We need the trim ring between the tyre and the hub cap of a toy wheel. Take heights along the axle, outward from the wheel's inner face. The tyre ends in a flat at 19 mm, from 27.8 to 30.4 mm radius, and its bore has that same 27.8 mm radius. The cap has a 22.1 mm radius; its rim has a flat underside at 24.4 mm, from 20.3 mm radius outward, and its top edge stands at 26.4 mm. Three screws pull the cap inward, and this ring has to pass that force on to the tyre. Inside its rim the cap's dished middle hangs down to 21.1 mm, narrowing from 20.3 to 17 mm radius. A child may pull the wheel with 70 N along the axle. Quantity: 80,000 a year.

The cap's pull enters at about 21 mm radius and leaves at about 29 mm, so the ring is a cone between two seats. It needs no screws of its own.

Inside the mouth, a ledge 1.5 mm thick at 24.4 mm height carries the cap's rim, and the wall around it rises to 26.4 mm, flush with the cap's edge. The ledge stops at 20.7 mm radius, clear of the cap's dished middle. At the other end a spigot reaches 1.6 mm into the tyre's bore and centres the ring, with 0.12 to 0.2 mm of play.

The outside bulges slightly between the seats, with a wall of about 2.8 mm. I mould it in ABS, in its own colour. It parts at the outer rim, and the gate sits on the end of the spigot, where the tyre hides its mark.

The part in OpenSCAD (millimetres):

```openscad
// Wheel cone.

$fn = 180;

WHEEL_R = 38;
DISC_T = 3.3;
TYRE = [[36.8, DISC_T], [WHEEL_R, 7.5], [35.6, 13.6], [30.4, 19]]; // radius, height
CONE = [[30, TYRE[3][1]], [27, 23], [23, 26.4]];
CAP_R = 22.1;
CONE_BORE = TYRE[3][0] - 2.6;
CAP_SEAT = CONE[2][1] - 2;
ARC_STEPS = 24;

r0 = CONE[0][0];
z0 = CONE[0][1];
r2 = CONE[2][0];
z2 = CONE[2][1];

// centre of the circle through three points
function arc_centre(a, b, c) =
    let (d = 2 * (a[0] * (b[1] - c[1]) + b[0] * (c[1] - a[1]) + c[0] * (a[1] - b[1])))
    [
        (a * a * (b[1] - c[1]) + b * b * (c[1] - a[1]) + c * c * (a[1] - b[1])) / d,
        (a * a * (c[0] - b[0]) + b * b * (a[0] - c[0]) + c * c * (b[0] - a[0])) / d
    ];

// points strictly between the ends of the arc from p[0] through p[1] to p[2]
function arc_points(p, steps) =
    let (
        m = arc_centre(p[0], p[1], p[2]),
        r = norm(p[0] - m),
        a0 = atan2(p[0][1] - m[1], p[0][0] - m[0]),
        a1 = atan2(p[2][1] - m[1], p[2][0] - m[0])
    )
    [for (i = [1 : steps - 1])
        let (a = a0 + (a1 - a0) * i / steps)
        m + r * [cos(a), sin(a)]];

module cone_profile() {
    polygon(concat(
        [[r0, z0]],
        arc_points(CONE, ARC_STEPS),
        [
            [r2, z2],
            [CAP_R + 0.2, z2],
            [CAP_R + 0.12, CAP_SEAT],
            [CAP_R - 1.4, CAP_SEAT],
            [CAP_R - 1.4, CAP_SEAT - 1.5],
            [CAP_R + 0.9, CAP_SEAT - 1.5],
            [CONE_BORE - 1.7, z0 + 0.8],
            [CONE_BORE - 1.6, z0 - 1.6],
            [CONE_BORE - 0.2, z0 - 1.6],
            [CONE_BORE - 0.12, z0]
        ]
    ));
}

rotate_extrude()
    cone_profile();
```
